A 42 mm dust hose runs back along a robot's carving spindle, and this part holds it there so that it can't swing into the work. Positions are from the tool flange's centre: x along the spindle toward the burr, z out from the flange. The spindle's mounting plate offers an upright side face 57 mm beside the axis, from x −222 to 62 and z −4 to 20 mm. The spindle's body comes within 5 mm of that face's plane, as high as z 124. Behind the spindle a valve's cover comes within 3 mm of it, from x −221 to −141 and as high as z 110. Two bought hose clips with M4 bosses stand at x −150 and −62, z 116, and hold the hose 90 mm beside the axis. Allow a 50 N sideways pull at a clip, with vibration and wet dust. 1,500 are needed a year.

Face, clips and spindle leave one simple answer: a flat plate screwed to the mounting plate's side and standing up past the spindle. It is laser-cut from 6061-T6, which stays light at the end of the arm and needs no paint in the wet.

The plate is 222 mm long and 142 mm high. It overlaps the side face by 20 mm, where three 6.6 mm holes take M6 screws. Two 4.5 mm holes higher up take the clips' M4 screws.

Stiffness sets the thickness. With 50 N acting 96 mm above the mounting plate, 6 mm bends by about 0.05 mm if the whole length shares the load. A 2 mm sheet would bend 27 times as far, more than 1 mm, and let the hose shake.

The upper corners are cut off at a slant, and all corners have a 5 mm radius.

The model, in CadQuery:

```python
"""Hose shelf, drawn lying flat: x is the brief's x, y is the brief's z, and z = 0 is the face that lies on the mounting plate's side."""

import cadquery as cq

CLEARANCE = {3: 3.4, 4: 4.5, 5: 5.5, 6: 6.6, 8: 9, 10: 11, 12: 13.5, 20: 22}
SHELF, SHELF_THICKNESS = [(-170, 0), (52, 0), (52, 104), (-8, 142), (-150, 142), (-170, 122)], 6
SHELF_SCREWS = [(-150, 10), (-70, 10), (42, 10)]
HOSE_CLIPS = [(-150, 116), (-62, 116)]

plate = (
    cq.Workplane("XY")
    .polyline(SHELF)
    .close()
    .extrude(SHELF_THICKNESS)
    .edges("|Z")
    .fillet(5)
)

result = (
    plate.faces(">Z")
    .workplane(origin=(0, 0, 0))
    .pushPoints(SHELF_SCREWS)
    .hole(CLEARANCE[6])
    .faces(">Z")
    .workplane(origin=(0, 0, 0))
    .pushPoints(HOSE_CLIPS)
    .hole(CLEARANCE[4])
)
```
